The back of a robot's elbow housing is closed by this part, which stays on when the hood in front of it is lifted away. Measured from the elbow axis at the seam with the arm below (z = 0, x forward), that arm's rim has a 72 mm radius, the hood ends at x = -39.6 and is 256 mm high there, and a conduit flange on the roof ends at x = -37; four standoffs with M4 threads end at x = -85, at y = ±18 and z = 45 and 200. They stand on a bracket inside, 68 mm wide, whose back is at x = -45 and whose top is at z = 252.5, with a 6 mm radius between the two. It sees knocks from people and boxes, cardboard dust but no water, and 500 are made a year.

This is a large, light shell that gets knocked, at a volume too small for an injection mould. Rotational moulding in PA6 gives a tough wall, 3.5 mm within about 20%, from a cheap mould, and trimming, drilling, facing and routing finish it.

The lower edge follows the 72 mm rim. The standoffs end at x = -85, outside that radius, so a rounded blister 86 mm wide carries the back out to x = -93. Its edges have large radii, which suit the process and shed knocks.

The back slopes slightly, and a screw would sit askew on it. Each screw therefore gets a dimple with a flat floor, 12 mm across, whose inner side lies on the standoff at x = -85. Its 6.5 mm hole holds a flanged steel sleeve as long as the floor is thick, so the screw clamps on steel and the plastic can't creep under it. A floor left as moulded, with a 3.5 mm sleeve, would do that only at just 3.5 mm: at 4.2 mm the sleeve would stop 0.7 mm short of the standoff and the screw would squeeze the plastic, and at 2.8 mm the floor would sit loose. The outer side of each floor therefore lies at x = -87.5, and the floor is faced from inside to 2.5 mm, which even a 2.8 mm wall can give, and takes a 2.5 mm sleeve.

The front edge stops at x = -40.4. That leaves a gap of 0.8 mm to the hood, which can lift without catching. Inside, the front edge of a 3.5 mm roof would clear the bracket's rounded corner by only 0.17 mm, and a roof moulded at 4.2 mm would foul it by 0.5 mm. Over the bracket's width and 2 mm to either side, the roof is therefore routed from inside to 3 mm along its front 5 mm, which leaves 0.67 mm.

The part in build123d (millimetres):

```python
"""Rear cover."""

from functools import cache
from math import acos, cos, degrees, radians, sin, tan
from types import SimpleNamespace as Sizes
from build123d import *

UP = (Align.CENTER, Align.CENTER, Align.MIN)
DOWN = (Align.CENTER, Align.CENTER, Align.MAX)


def polar(r, angle):
    return r * cos(radians(angle)), r * sin(radians(angle))


OUTER_LINK = 340
LIMITER_D = {4: 6.5, 5: 8}
REAR_R = 72
NOSE_R = 60
HOOD_H, HOOD_WALL, HOOD_DRAFT, HOOD_R = 256, 3.5, 0.6, 7
ROOF_KNEE, ROOF_SLOPE, ROOF_R = 153, 27, 190
BLISTER = Sizes(half=43, edge=14, corner=16, side=[(-40, 2), (-93, 12), (-90, 225), (-83, HOOD_H), (-40, HOOD_H)])  # the rear cover's back: x, z
TOWER_H, TOWER_R, TOWER_BACK, TOWER_ARC, TOWER_EDGE, TOWER_SKIRT = 295, 40, 228, 102, 10, 12
REAR_SEAM, REAR_GAP = -40, 0.8
STANDOFF_HOLES = [(y, z) for z in (45, 200) for y in (-18, 18)]  # four standoffs reach from the bracket to the rear cover: y, z
DIMPLE = Sizes(d=12, draft=20, floor=2.5, facing=20)  # the floor is faced from inside to this thickness, by a cutter that covers its whole boss
STANDOFF_L = 40  # length of the hexagon, the height that it gives
BRACKET = Sizes(t=3, radius=3, width=68, back=-45, foot_r=67.5, front=60, height=HOOD_H - HOOD_WALL)
ROOF_RELIEF = Sizes(t=3, length=5, width=BRACKET.width + 4)  # the roof's front edge is routed from inside to this thickness, clear of the bracket's corner


def outline(points, plane=Plane.XY, radius=0):
    with BuildSketch(plane) as sketch:
        with BuildLine():
            Polyline(*points, close=True)
        make_face()
        if radius:
            fillet(sketch.vertices(), radius)
    return sketch.sketch


def teardrop(x0, r0, x1, r1, z=0):
    """Two circles on the x axis with their common tangents."""
    lean = degrees(acos((r0 - r1) / (x1 - x0)))
    (u0, v0), (u1, v1) = polar(r0, lean), polar(r1, lean)
    with BuildSketch(Plane.XY.offset(z)) as sketch:
        with BuildLine():
            Line((x0 + u0, -v0), (x1 + u1, -v1))
            ThreePointArc((x1 + u1, -v1), (x1 + r1, 0), (x1 + u1, v1))
            Line((x1 + u1, v1), (x0 + u0, v0))
            ThreePointArc((x0 + u0, v0), (x0 - r0, 0), (x0 + u0, -v0))
        make_face()
    return sketch.sketch


def level(z, down=False):
    """A face at that height; from below, x stays and y turns over."""
    return Plane((0, 0, z), (1, 0, 0), (0, 0, -1 if down else 1))


def drill(d, depth, places):
    with Locations(*places):
        Cylinder(d / 2, depth, align=DOWN, mode=Mode.SUBTRACT)


def inside_corners(part):
    """The edges at which two faces meet in a hollow corner."""
    found = {}
    for face in part.faces():
        for edge in face.edges():
            found.setdefault(edge, []).append(face)
    hollow = []
    for edge, faces in found.items():
        if len(faces) == 2:
            a, b = (face.normal_at(edge @ 0.5) for face in faces)
            if a.get_angle(b) > 15 and part.is_inside(edge @ 0.5 + (a - b).normalized() * 0.2):
                hollow.append(edge)
    return ShapeList(hollow)


def tray_plan(inset=0, z=0):
    return teardrop(0, REAR_R - inset, OUTER_LINK, NOSE_R - inset, z)


def hood_blister():
    with BuildPart() as blister:
        with BuildSketch(Plane.XZ) as side:
            add(outline(BLISTER.side))
            fillet(side.vertices().sort_by(Axis.X)[:-2], BLISTER.corner)
        extrude(amount=BLISTER.half, both=True)
        front = blister.faces().sort_by(Axis.X)[-1].edges()
        fillet([edge for edge in blister.edges().filter_by(Plane.XZ) if edge not in front], BLISTER.edge)
    return blister.part


def roof_height(x):
    return HOOD_H - (x - ROOF_KNEE) * tan(radians(ROOF_SLOPE))


def hood_tower():
    foot = roof_height(OUTER_LINK + NOSE_R) - 10
    with BuildPart() as tower:
        with BuildSketch(level(foot)):
            with BuildLine():
                Polyline((OUTER_LINK, TOWER_R), (TOWER_BACK - 10, TOWER_R), (TOWER_BACK - 10, -TOWER_R), (OUTER_LINK, -TOWER_R))
                ThreePointArc((OUTER_LINK, -TOWER_R), (OUTER_LINK + TOWER_R, 0), (OUTER_LINK, TOWER_R))
            make_face()
        extrude(amount=TOWER_H, taper=HOOD_DRAFT)
        with BuildSketch(Plane.XZ) as side:
            add(outline([(TOWER_BACK - 3, foot), (2 * OUTER_LINK, foot), (2 * OUTER_LINK, TOWER_H), (TOWER_BACK, TOWER_H)]))
            fillet(side.vertices().group_by(Axis.Y)[-1].sort_by(Axis.X)[0], TOWER_ARC)
        extrude(amount=NOSE_R, both=True, mode=Mode.INTERSECT)
        crown = [face for face in tower.faces() if abs(face.normal_at().Y) < 0.001 and face.center().Z > foot + 1 and face.center().X < OUTER_LINK + TOWER_R / 2]
        fillet([edge for face in crown for edge in face.edges() if abs(edge.tangent_at(0.5).Y) < 0.9 or edge.center().X > OUTER_LINK], TOWER_EDGE)
    return tower.part


@cache
def hood_body():
    """The outside of hood and rear cover together."""
    end = OUTER_LINK + 2 * NOSE_R
    with BuildPart() as body:
        extrude(tray_plan(), TOWER_H, taper=HOOD_DRAFT)
        with BuildSketch(Plane.XZ) as side:
            add(outline([(-2 * REAR_R, 0), (end, 0), (end, roof_height(end)), (ROOF_KNEE, HOOD_H), (-2 * REAR_R, HOOD_H)]))
            fillet(side.vertices().filter_by_position(Axis.X, ROOF_KNEE - 1, ROOF_KNEE + 1), ROOF_R)
        extrude(amount=2 * REAR_R, both=True, mode=Mode.INTERSECT)
        roof = [edge for face in body.faces() if face.normal_at().Z > 0.5 for edge in face.edges()]
        fillet([edge for edge in roof if roof.count(edge) == 1], HOOD_R)
        add(hood_tower())
        chamfer([edge for edge in inside_corners(body.part) if edge.center().X > ROOF_KNEE], TOWER_SKIRT)
        add(hood_blister())
    return body.part


@cache
def hood_shell():
    with BuildPart() as shell:
        add(hood_body())
        offset(amount=-HOOD_WALL, openings=shell.faces().sort_by(Axis.Z)[0])
    return shell.part


HOOD_END, COVER_END = (Plane.YZ.offset(REAR_SEAM + side * REAR_GAP / 2) for side in (1, -1))
STANDOFF_FACES = [Plane((BRACKET.back, *hole), (0, 1, 0), (-1, 0, 0)) for hole in STANDOFF_HOLES]
DIMPLE_FLOORS = [face.offset(STANDOFF_L + DIMPLE.floor) for face in STANDOFF_FACES]


def cover_dimples():
    """A seat for each screw in the rear cover's sloping back."""
    with BuildPart() as dimples:
        with Locations(*DIMPLE_FLOORS):
            Cone(DIMPLE.d / 2, DIMPLE.d / 2 + 2 * HOOD_WALL * tan(radians(DIMPLE.draft)), 2 * HOOD_WALL, align=UP)
    return dimples.solids()


dimples = cover_dimples()
walls = [offset(dimple, HOOD_WALL) & hood_body() for dimple in dimples]
with BuildPart() as cover:
    add(hood_shell())
    split(bisect_by=COVER_END, keep=Keep.BOTTOM)
    add(walls)
    add(dimples, mode=Mode.SUBTRACT)
    drill(DIMPLE.facing, HOOD_WALL, [face.offset(STANDOFF_L) for face in STANDOFF_FACES])  # faces the floors where the standoffs end
    drill(LIMITER_D[4], HOOD_WALL, DIMPLE_FLOORS)
    with Locations((REAR_SEAM - REAR_GAP / 2, 0, HOOD_H - ROOF_RELIEF.t)):
        Box(2 * ROOF_RELIEF.length, ROOF_RELIEF.width, HOOD_WALL, align=DOWN, mode=Mode.SUBTRACT)

result = cover.part
```
